This half shell is the outer side of a toy robot's left shin and foot. Places are (back, up) in mm from the floor under the knee; depths are from the middle plane, where the inner half meets it, held by five 2.3 × 8 tapping screws. The thigh's tongue, 8.8 deep with a 7.4 bore, turns at (0, 91). A 4 × 16 pin for the leg link, 4.4 thick, sits at (12, 85). A gearbox 8.9 deep has 2.95 holes at (−0.5, 19), (7, 66) and (20, 43). Its 22 mm wheels turn at (22, 11), with tyres out to 14.4 deep and the middle of the hubs to 15.7. A 12 mm toe roller, 14 wide, runs on a 2 × 20 pin at (−29, 6). A 15 mm toe dome sits in the foot's top at (−29.3, 32.3), leaning 6° forward; its 17 mm flange lies under the top, and its stem ends 4.1 below the seat. Two 0.9 mm motor leads pass (−6.4, 78) and must not be tugged. A push on the sole loads knee and link pin with 170 N each. The robot must not tip backward, and no fastener may show. Yearly: 200,000.

With so many things to locate, one ABS moulding that is both shin and foot keeps them all in line. Walls are 1.6 mm, and everything is laid in from the open side.

Three 2.8 mm pegs with shoulders hold the gearbox. Blind seats take the ends of both pins. Five screw bosses with pilots from 1.9 to 1.7 mm let the screws come from the other half, so this side stays clean. At the knee six 1 mm fins widen the boss to a 7.1 mm journal without a thick lump behind the skin.

Two posts, 1.7 mm apart at their tips, pinch the pair of 0.9 mm leads and keep a tug off the motor.

The sole is 2 mm above the floor. Behind the wheels, 35 mm back, it drops to a skid 0.6 mm up, which catches a backward tilt. The ankle disc and the two scoops are ornament.

The part in CadQuery (millimetres):

```python
"""Left shin outer."""

import math
import cadquery as cq

WALL = 1.6
FIN = 1
RELIEF = 0.6
SKIN_DRAFT, DRAFT, SHUT_OFF = 1.5, 0.6, 3  # degrees: outer skins; bosses, ribs and bores; edges of windows
PLAY = 0.2
LEAD_IN = 0.3
FAR = 40  # past any skin
PILOT_D, PILOT_L = 1.9, 10.5  # the pilot hole narrows to 1.7
BOSS_D, SOCKET_DEPTH = 5, 1
WELL_BOSS_D = 7.1
HIP_Z = 143
THIGH_L = 52
GRIP_POST_D = 2.3
LINK_AT = (12, -6)
LINK_D = 4
LINK_PIN_L = 16
LINK_EYE_T = 4.4
KNEE_HALF, KNEE_DISC_R, KNEE_DISC = 8.8, 9, 16.7
KNEE_Y = HIP_Z - THIGH_L
SHIN_ROWS = ((37.5, -14, 29, 15.5, 19), (41, -15, 30.5, 17, 20.2), (54, -15.5, 30, 17, 19.8), (68, -17, 26.5, 17, 17.4), (79, -19, 22, 17, 16.5), (87.5, -19.7, 20, 16.8, 16.1), (89.5, -18, 18.5, 15.3, 14.6))
SHIN_FULL = 0.82
FOOT_ROWS = ((3, -44.5, 37, 20, 21.5), (7.5, -47, 39, 22.3, 24), (19, -46.5, 38.5, 21.7, 23), (22, -43.5, 36.8, 20.3, 21.3), (35, -38.5, 33, 17, 17))
FOOT_FULL, FOOT_CREST = (0.64, 0.96), 0.3
FOOT_TOP = ((-55, -5, 0), (50, -5, 0), (50, 33.3, 0), (-20, 33.3, 20), (-55, 29.6, 0))
TOE_FACET, TOE_FACET_SWEEP = ((-44, 21.4, 0), (-55, 21.4, 0), (-55, 14.8, 0), (-48.2, 14.8, 0)), 4  # the ledge dips toward the toe's middle
KEEL, KEEL_HALF = ((-42, 2, 0.5), (33.8, 2, 0), (34.2, 0.6, 0.4), (35.8, 0.6, 0.4), (35.8, 4, 0), (-42, 4, 0)), 9.5  # ends in a skid that stops a backward fall
INSTEP_ROWS = ((27, -22.5, 2, 10.5, 10.5), (36, -19.5, 2, 9.5, 9.5), (44, -16.8, 2, 8.2, 8.2), (48, -13.5, 2, 6.5, 6.5))
ANKLE_ROWS = ((26, -9, 30.5, 14, 14), (43, -9, 28, 13.5, 13.5))
ANKLE_AT, ANKLE_R, ANKLE_DISC = (12, 34), 9.5, 24  # ornaments: shin and foot are one moulding
SCOOPS = (((-11, 63), (6, 69)), ((-10.5, 47.5), (3, 53.5)))
SCOOP_W, COVER_RING_R = 5, 5.5
SHIN_SLOT_Y, SHIN_SLOT_Z = (52, 67), 3.8
DOME_AT = (-29.3, 32.3)
DOME_D = 15
DOME_TILT = 6
DOME_STEM = 4.2
SHIN_SCREWS = ((0, KNEE_Y, 5.8), (-9.8, 43, 4.5), (-39, 15.2, 6), (-14, 11, 12.8), (29.7, 26.3, 4.2))  # the first is the knee's pivot
ROLLER_D, ROLLER_W, ROLLER_X, ROLLER_PIN_L = 12, 14, -29, 20
LEAD_GRIP = ((-6.4, 75.7), (-6.4, 79.7))  # the motor's leads are pressed between two posts


def around(r, degrees, centre=(0, 0)):
    return centre[0] + r * math.cos(math.radians(degrees)), centre[1] + r * math.sin(math.radians(degrees))


PIN_D = 2
WHEEL_D = 22
WHEEL_W = 5
WHEEL_Z = 9.4
AXLE_AT = (22, WHEEL_D / 2)
BOX_WALL = 1.3
BOX_HALF = 7.6
BOX_PEGS = ((-0.5, 19), (7, 66), (20, 43))
BOX_PEG_D = 2.8


def tan(degrees):
    return math.tan(math.radians(degrees))


def group(shapes):
    """Several solids on one workplane, to join or cut together."""
    return cq.Workplane().newObject(shapes)


def oblong(x0, x1, y0, y1, r=0):
    return (x0, y0, r), (x1, y0, r), (x1, y1, r), (x0, y1, r)


def steered(rows, steps=24):
    """Points of the smooth curve that the rows steer: it starts and ends on them, and rounds each corner between."""
    joints = [rows[0], *([(p + q) / 2 for p, q in zip(a, b)] for a, b in zip(rows[1:-2], rows[2:-1])), rows[-1]]
    spans = zip(joints, rows[1:-1], joints[1:])
    return [[(1 - t) ** 2 * p + 2 * t * (1 - t) * q + t * t * r for p, q, r in zip(*span)] for span in spans for t in (k / steps for k in range(steps))] + [rows[-1]]


def between(points, keys, at):
    """The point that belongs to the key at, on the straight line between its neighbours."""
    at = min(max(at, keys[0]), keys[-1])
    k = min(sum(key <= at for key in keys), len(keys) - 1)
    return [p + (q - p) * (at - keys[k - 1]) / (keys[k] - keys[k - 1]) for p, q in zip(points[k - 1], points[k])]


def evenly(profile, steps=24):
    """Rows at even steps along the profile: a loft through uneven sections bulges."""
    run = [0]
    for a, b in zip(profile, profile[1:]):
        run.append(run[-1] + math.dist(a, b))
    return [between(profile, run, run[-1] * k / steps) for k in range(steps + 1)]


def inset_row(profile, y, inset):
    """The row at height y of the skin that lies by inset inside the profile."""
    heights, touched = [row[0] for row in profile], []
    for across, along in (around(inset, angle) for angle in range(-90, 91, 5)):
        _, x0, *others = between(profile, heights, y + along)
        touched.append([size - across for size in (-x0, *others)])
    x0, *others = ((min if inset >= 0 else max)(sizes) for sizes in zip(*touched))
    return y, -x0, *others


def skin(rows, inset=0, full=0.8, crest=0.5, ruled=False):
    """One half of a link as a solid on the seam, lofted along Y through rows (y, x0, x1, depth to -Z, depth to +Z).
    full: 0.55 gives an elliptic section, 1 a nearly square one; crest: where between x0 and x1 it is deepest; ruled: creased at each row."""
    profile = rows if ruled else steered(rows)
    low, high = rows[0][0], rows[-1][0]
    k0, k1 = full if isinstance(full, tuple) else (full, full)
    knot, lean, sections = k0 * crest / (k0 * crest + k1 * (1 - crest)), tan(SKIN_DRAFT), []
    for station in rows if ruled else evenly(profile):
        way = 1 - 2 * (station[0] - low) / (high - low)  # both ends lean in, for draft
        y, x0, x1, _, depth = inset_row(profile, station[0] + way * inset, inset) if inset else station
        top = x0 + crest * (x1 - x0)
        poles = ((x0, 0), (x0 + lean * k0 * depth, k0 * depth), (top + k0 * (x0 - top), depth), (top + k1 * (x1 - top), depth), (x1 - lean * k1 * depth, k1 * depth), (x1, 0))
        a, b, c, d, e, f = (cq.Vector(x, y + way * lean * z, z) for x, z in poles)
        sections.append(
            cq.Edge.makeSpline(
                [a, c + (d - c) * knot, f],
                tangents=[(b - a) * (3 / knot), (d - c) * 3, (f - e) * (3 / (1 - knot))],
                parameters=[0.0, knot, 1.0],
                scale=False,
            )
        )
    loft = cq.Solid.makeLoft([cq.Wire.assembleEdges([section]) for section in sections], ruled)
    sheet = [face for face in loft.Faces() if face.geomType() != "PLANE"]
    ends = (sections[0], sections[-1])
    chords = [cq.Edge.makeLine(end.startPoint(), end.endPoint()) for end in ends]
    caps = [cq.Face.makeFromWires(cq.Wire.assembleEdges([end, chord])) for end, chord in zip(ends, chords)]
    rim = [edge for face in sheet for edge in face.Edges() if abs(edge.positionAt(0.5).z) < 1e-4]
    seam = cq.Face.makeFromWires(cq.Wire.assembleEdges([*rim, *chords]))
    return cq.Solid.makeSolid(cq.Shell.makeShell([*sheet, *caps, seam]))


def contour(corners, z=0, grow=0):
    """A wire at height z through corners (x, y, radius), moved outward by grow."""
    points = [cq.Vector(x, y, z) for x, y, _ in corners]
    hand = math.copysign(1, sum(a.cross(b).z for a, b in zip(points, points[1:] + points[:1])))
    runs = []
    for before, point, after, (_, _, r) in zip(points[-1:] + points, points, points[1:] + points[:1], corners):
        a, b = (point - before).normalized(), (after - point).normalized()
        point = point + cq.Vector(a.y + b.y, -a.x - b.x, 0) * (hand * grow / (1 + a.dot(b)))
        r = r and max(r + grow * math.copysign(1, hand * a.cross(b).z), 0.2)
        half = a.getAngle(b) / 2
        runs.append((point - a * (r * math.tan(half)), point + (b - a).normalized() * (r * (1 / math.cos(half) - 1)), point + b * (r * math.tan(half))) if r else (point,))
    edges = []
    for run, following in zip(runs, runs[1:] + runs[:1]):
        if len(run) > 1:
            edges.append(cq.Edge.makeThreePointArc(*run))
        edges.append(cq.Edge.makeLine(run[-1], following[0]))
    return cq.Wire.assembleEdges(edges)


def drafted(corners, z0, z1, grow=0, draft=DRAFT):
    """An outline drawn from z0 to z1; it narrows by the draft on the way, or widens if that is negative."""
    return cq.Solid.makeLoft([contour(corners, z0, grow), contour(corners, z1, grow - abs(z1 - z0) * tan(draft))], True)


def stroke(points, width, r=0):
    """The outline of a line of that width."""
    points = [cq.Vector(*p) for p in points]
    ways = [(b - a).normalized() for a, b in zip(points, points[1:])]
    shifts = [cq.Vector(a.y + b.y, -a.x - b.x, 0) * (width / 2 / (1 + a.dot(b))) for a, b in zip(ways[:1] + ways, ways + ways[-1:])]
    return [(p.x, p.y, r) for p in [*(p + s for p, s in zip(points, shifts)), *[p - s for p, s in zip(points, shifts)][::-1]]]


def post(at, d, z0, z1, draft=DRAFT):
    """A round boss or hole that is d across at z0 and widens by the draft toward z1."""
    plane, length = cq.Plane((*at[:2], z0), (0.6, 0.8, 0), (0, 0, z1 - z0)), abs(z1 - z0)
    form = cq.Solid.makeCone(d / 2, d / 2 + length * tan(draft), length) if draft else cq.Solid.makeCylinder(d / 2, length)
    return form.moved(cq.Location(plane))


def lead_in(at, d, mouth, inward):
    """The chamfer at the mouth of a hole that is d across and runs from there along Z by the sign of inward."""
    return post(at, d - 0.2, mouth + inward * (LEAD_IN + 0.1), mouth - inward * 0.02, 45)


def turned(profile, plane, degrees=360):
    """A profile (radius, place along the axis, corner radius) turned about the plane's y axis."""
    face = cq.Face.makeFromWires(contour([(*p, 0)[:3] for p in profile])).moved(cq.Location(plane))
    return cq.Solid.revolve(face, degrees, plane.origin, plane.origin + plane.yDir)


def upright(at):
    """The plane through at in which a profile is turned about Z."""
    return cq.Plane((*at, 0), (1, 0, 0), (0, -1, 0))


def disc(at, r, top, inset=0, draft=2):
    """A round cover from the seam with a rounded rim at its face."""
    r, top = r - inset, top - inset
    return turned(((0, 0), (r + top * tan(draft), 0), (r, top, max(1.2 - inset, 0.3)), (0, top)), upright(at))


def on_skin(form, at, over=0):
    """The point of the form's skin above at, raised by over."""
    line = cq.Edge.makeLine(cq.Vector(at.x, at.y, 1), cq.Vector(at.x, at.y, FAR))
    depth = max(vertex.Z for vertex in line.intersect(form).Vertices())
    return cq.Vector(at.x, at.y, depth + over)


def ring_line(at, r, top):
    """The tool that cuts a round panel line into a cover's face."""
    return turned(((r - 0.5, top - RELIEF), (r + 0.5, top - RELIEF), (r + 1.1, top), (r - 1.1, top)), upright(at))


def recess(form, below, corners, bevel=RELIEF):
    """The tool that sinks a panel with bevelled edges from the form's skin to the skin below."""

    def draped(grow, skin_, over):
        return cq.Wire.assembleEdges([cq.Edge.makeSpline([on_skin(skin_, edge.positionAt(k / 4), over) for k in range(5)]) for edge in contour(corners, 0, grow).Edges()])

    def level(grow, z):
        return cq.Wire.assembleEdges([cq.Edge.makeSpline([edge.positionAt(k / 4) for k in range(5)]) for edge in contour(corners, z, grow).Edges()])

    return cq.Solid.makeLoft([level(-bevel, 1), draped(-bevel, below, -0.25), draped(bevel, form, 0.25), level(bevel, FAR)], True).cut(below)


def room(form, features, openings):
    """The hollow of a half shell: the form inside its wall and the openings in its rim, less the bosses and ribs that stand in it."""
    return form.union(group(openings)).cut(group(features))


def screw_bosses(screws):
    return [post(s, BOSS_D, s[2] - SOCKET_DEPTH, FAR) for s in screws]


def pilot_hole(at, mouth, end):
    return post(at, PILOT_D, mouth, end, -DRAFT)


def finned(at, d, z0, z1):
    """Six fins round a boss: a journal or thrust face, d across, with no thick wall behind the skin."""
    fin = post((0, 0), d, z0, z1).intersect(drafted(oblong(-d, d, -FIN / 2, FIN / 2), z0, z1, draft=-DRAFT))
    return [fin.moved(cq.Location(cq.Vector(*at[:2], 0), cq.Vector(0, 0, 1), angle)) for angle in (0, 60, 120)]


def screw_holes(screws):
    return [pilot_hole(s, s[2] - SOCKET_DEPTH, s[2] - SOCKET_DEPTH + PILOT_L) for s in screws]


def shin_form(inset=0):
    return (
        cq.Workplane(obj=skin(FOOT_ROWS, inset, FOOT_FULL, FOOT_CREST, True))
        .intersect(cq.Workplane(obj=drafted(FOOT_TOP, -1, FAR, -inset, SKIN_DRAFT)))
        .cut(cq.Workplane(obj=drafted(TOE_FACET, -1, FAR, inset * 0.8, -TOE_FACET_SWEEP)))
        .union(cq.Workplane(obj=skin(ANKLE_ROWS, inset, 0.97, ruled=True)))
        .union(cq.Workplane(obj=skin(SHIN_ROWS, inset, SHIN_FULL)))
        .union(cq.Workplane(obj=skin(INSTEP_ROWS, inset, 0.88)))
        .union(cq.Workplane(obj=disc(ANKLE_AT, ANKLE_R - 0.5, ANKLE_DISC, inset, 6)))
        .union(cq.Workplane(obj=disc((0, KNEE_Y), KNEE_DISC_R, KNEE_DISC, inset, 0.8)))
    )


def shin_openings():
    """The slot for knee tongue and link, the dome's hole, and the windows in the sole."""
    across, along = around(1, 90 + DOME_TILT)
    dome = turned(((0, -2.5), (DOME_D / 2 + 0.1, -2.5), (DOME_D / 2 + 0.1, 0.5), (0, 2)), cq.Plane((*DOME_AT, 0), (-along, across, 0), (0, 0, -1)), 180)
    knee = drafted(oblong(-15.3, 16.7, KNEE_Y - 4.5, KNEE_Y + KNEE_DISC_R + 1.3), 0, KNEE_HALF + 0.3, draft=SHUT_OFF)
    roller = drafted(oblong(ROLLER_X - ROLLER_D / 2 - 0.9, ROLLER_X + ROLLER_D / 2 + 0.9, 0.5, 6.3), 0, ROLLER_W / 2 + 0.7, draft=SHUT_OFF)
    wheels = drafted(oblong(AXLE_AT[0] - 10.8, AXLE_AT[0] + 10.6, 0.5, 6.5), 0, WHEEL_Z + WHEEL_W + 0.5, draft=SHUT_OFF)
    return [knee, roller, wheels, dome]


def shin_half():
    link, roller, box = (LINK_AT[0], KNEE_Y + LINK_AT[1]), (ROLLER_X, ROLLER_D / 2), BOX_HALF + BOX_WALL + 0.05
    inside = [*screw_bosses(SHIN_SCREWS), post(link, LINK_D + 2.8, LINK_EYE_T / 2 + PLAY, FAR), post(roller, PIN_D + 2.2, ROLLER_W / 2 + PLAY, FAR)]
    inside += [*(post(at, BOX_PEG_D + 1.4, box, FAR) for at in BOX_PEGS), *(post(at, BOX_PEG_D, BOX_HALF + 0.1, box, 0) for at in BOX_PEGS)]  # hold the gearbox
    inside.append(post(around(DOME_STEM + 1.5, DOME_TILT - 90, DOME_AT), 3, 0, FAR))  # under the dome's stem
    inside += finned(SHIN_SCREWS[0], WELL_BOSS_D, SHIN_SCREWS[0][2] + PLAY, FAR)  # the knee's journal
    inside += [post(at, GRIP_POST_D, 0, FAR) for at in LEAD_GRIP]
    y0, y1 = SHIN_SLOT_Y
    profile = steered(SHIN_ROWS)
    front0, front1 = (between(profile, [row[0] for row in profile], y)[1] for y in SHIN_SLOT_Y)
    slot = ((-25, y0, 0), (front0 + 0.8, y0, 0), (front1 + 0.8, y1, 0), (-25, y1, 0))
    slot_tool = cq.Solid.makeLoft([contour(slot, z, grow) for z, grow in ((SHIN_SLOT_Z - 1, -0.9), (SHIN_SLOT_Z, 0), (12, 0.1))], True)
    outer, below = (skin(SHIN_ROWS, inset, SHIN_FULL) for inset in (0, RELIEF))
    return (
        shin_form()
        .union(cq.Workplane(obj=drafted(KEEL, 0, KEEL_HALF, draft=1)))
        .cut(room(shin_form(WALL), inside, shin_openings()))
        .cut(group([slot_tool]))  # the slot runs out sideways
        .cut(group([ring_line(ANKLE_AT, COVER_RING_R, ANKLE_DISC), ring_line((0, KNEE_Y), COVER_RING_R, KNEE_DISC)]))
        .cut(group([recess(outer, below, stroke(ends, SCOOP_W, SCOOP_W / 2 - 0.3), 0.45) for ends in SCOOPS]))
        .cut(group([post(link, LINK_D + 0.05, LINK_PIN_L / 2 + PLAY, 0), post(roller, PIN_D + 0.05, ROLLER_PIN_L / 2 + PLAY, 0)]))
        .cut(group([lead_in(link, LINK_D + 0.15, LINK_EYE_T / 2 + PLAY, 1), lead_in(roller, PIN_D + 0.1, ROLLER_W / 2 + PLAY, 1)]))
        .cut(group([pilot_hole(link, 0, 13), *screw_holes(SHIN_SCREWS)]))
    )


result = shin_half()
```
